Halfway up a rover's instrument frame, two parallel slotted bars, 20 mm square, leave 260 mm between them, and this crosspiece, 50 a year, bridges them with its top level with theirs to carry the front of a 1.7 kg camera. The camera stands on the middle of its top, with an M5 thread 10 mm deep that begins 3 mm above it, behind a sun shield. A branch that catches the camera pushes with up to 200 N along the crosspiece, 66 mm above its top, outdoors, and users may want to shift it along the bars.

To move along the frame it must hang on brackets and slot nuts, so it is the same kind of bar as its neighbours: 20 mm slotted 6063-T6, sawn to 260 mm and anodised. The brackets hold it in its slots, so the ends stay plain, without threads.

The camera hides the top face, and the only way to its thread is from below. One 5.5 mm hole goes up through the middle, with a 9 mm counterbore, 6.5 mm deep, in the underside. That leaves 13.5 mm of bar under the head. An M5 x 25 screw then passes the 3 mm shield and holds 8.5 mm of thread without touching bottom. The branch's push runs along the bar, which is its stiffest direction, but 76 mm above the bar's middle, so it also tips the camera and bends the bar. 200 N x 76 mm is 15.2 N m, and each half of the bar takes 7.6 N m of it. At the counterbore, where a section modulus of about 600 mm³ is left, that makes 13 MPa, and 6063-T6 yields at about 170 MPa.

CAD program (CadQuery, mm):

```python
"""Camera rail. +y is up on the rover; one screw draws the camera down on it"""

import cadquery as cq

BODY_W = 300
BAR, SLOT, SLOT_LIP, SLOT_WIDE, SLOT_DEEP, WEB, CORE, BAR_R = 20, 6.2, 1.8, 11, 6.1, 1.5, 4.2, 1.5  # 20 series, slot 6
CROSS_L = BODY_W - 2 * BAR
SINK_D = 9
SINK_DEEP = 6.5
CLEAR = {3: 3.4, 4: 4.5, 5: 5.5, 6: 6.6}


def bar_outline():
    """One point after the other round the extrusion."""
    half, skew = BAR / 2, WEB / 2 ** 0.5
    slot = [(SLOT / 2, half), (SLOT / 2, half - SLOT_LIP), (SLOT_WIDE / 2, half - SLOT_LIP), (SLOT_WIDE / 2, SLOT_WIDE / 2 + skew), (half - SLOT_DEEP - skew, half - SLOT_DEEP)]
    side, points = [(half, half), *slot, *[(-x, y) for x, y in slot[::-1]]], []
    for _ in range(4):
        points += side
        side = [(-y, x) for x, y in side]
    return points


rail = (
    cq.Workplane("XY")
    .polyline(bar_outline())
    .close()
    .extrude(CROSS_L / 2, both=True)
    .edges("|Z")
    .filter(lambda e: abs(e.Center().x) + abs(e.Center().y) > BAR - 0.1)
    .fillet(BAR_R)
    .faces(">Z")
    .workplane(origin=(0, 0, 0))
    .hole(CORE)
)

# Counterbored M5 hole across the bar, with the head toward -y
result = (
    rail.copyWorkplane(cq.Workplane("XZ", origin=(0, -BAR / 2, 0)))
    .cboreHole(CLEAR[5], SINK_D, SINK_DEEP)
)
```
